Inside a tilting camera hood, two cameras need a common floor that can be fitted from below with both already on it. Measured from the tilt axis's midpoint (x across, y rearward), the hood's inner walls are at x ±45.5 and y -73.5 and 43.5, with corners of about 22 mm radius. Bosses 26 mm long at y = 0 reach in to x ±40. The hood has M3 threads at (±40, ±22). The zoom camera, 250 g, has M3 threads at (-9, -45) and (-9, 10), and covers x -33.5 to 15.5. The wide camera, 25 g, stands on spacers over (28, -64) and (28, -50). Cooling air must rise past them. 100 a year.

The cameras weigh only 275 g, so the screws decide the thickness, not the load. In 3 mm plate an M3 countersunk head sinks flush and still has over 1 mm of straight hole above it. All eight screws go in from below, so the cameras can be fitted on the bench and the plate then screwed up into the hood.

The outline is 90 x 116 mm, 0.5 mm inside the hood's walls, with 24 mm corners. A notch on each side clears the bosses by 1 mm. The largest free floor is beside the zoom camera, behind the wide one, so the air gets a 16 x 44 mm opening there. I cut it by laser from 6061 and anodise it black, so that it throws no stray light into the lenses.

The part in FreeCAD (millimetres):

```python
"""Camera plate. x and y are measured from the tilt axis's midpoint; z = 0 is the plate's underside, 6 mm below that axis."""

import FreeCAD as App
import Part
from FreeCAD import Vector

SKIN = 3
HOOD_W = 96
HOOD_Y = (-85, 46)
HOOD_R = 24
HOOD_WALL = 2.5
HOOD_CHIN = 9
ZOOM_AT = (-9, 32)
WIDE_AT = (28, 29)
WIDE_Y = -72
AXLE_BOSS = (26, 26, 8)
HOOD_SCREWS = [(i * 40, j * 22) for j in (-1, 1) for i in (1, -1)]
ZOOM_SCREWS, WIDE_SCREWS = [(ZOOM_AT[0], y) for y in (-45, 10)], [(WIDE_AT[0], WIDE_Y + y) for y in (8, 22)]
CLEAR = {3: 3.4, 4: 4.5, 5: 5.5, 6: 6.6, 8: 9}  # ISO 273 medium


def sunk(points, d, depth):
    """Clearance holes countersunk for ISO 10642 heads, as a cutter."""
    parts = []
    for x, y in points:
        parts.append(Part.makeCylinder(CLEAR[d] / 2, depth, Vector(x, y, 0)))
        parts.append(Part.makeCone(1.12 * d, 0, 1.12 * d, Vector(x, y, 0)))
    return parts[0].multiFuse(parts[1:])


def rounded_plate(x, y, width, length, radius):
    """A plate of thickness SKIN centred on x, y, with rounded corners."""
    box = Part.makeBox(width, length, SKIN, Vector(x - width / 2, y - length / 2, 0))
    return box.makeFillet(radius, [e for e in box.Edges if e.BoundBox.ZLength > SKIN / 2])


inset = HOOD_WALL + 0.5
plate = rounded_plate(0, (sum(HOOD_Y) + HOOD_CHIN) / 2,
                      HOOD_W - 2 * inset, HOOD_Y[1] - HOOD_Y[0] - HOOD_CHIN - 2 * inset, HOOD_R)
plate = plate.cut(rounded_plate(26, 0, 16, 44, 5))  # lets the fan's air into the hood
for x in (HOOD_W / 2, -HOOD_W / 2):  # clears the axles' bosses
    plate = plate.cut(rounded_plate(x, 0, 2 * AXLE_BOSS[2] + 2, AXLE_BOSS[0] + 2, 1.5))
corners = [e for e in plate.Edges
           if abs(abs(e.CenterOfMass.x) - (HOOD_W / 2 - inset)) < 0.01
           and abs(abs(e.CenterOfMass.y) - (AXLE_BOSS[0] / 2 + 1)) < 0.01]
plate = plate.makeFillet(1.5, corners)
plate = plate.cut(sunk(HOOD_SCREWS + ZOOM_SCREWS + WIDE_SCREWS, 3, SKIN))

result = plate
Part.show(result)
```
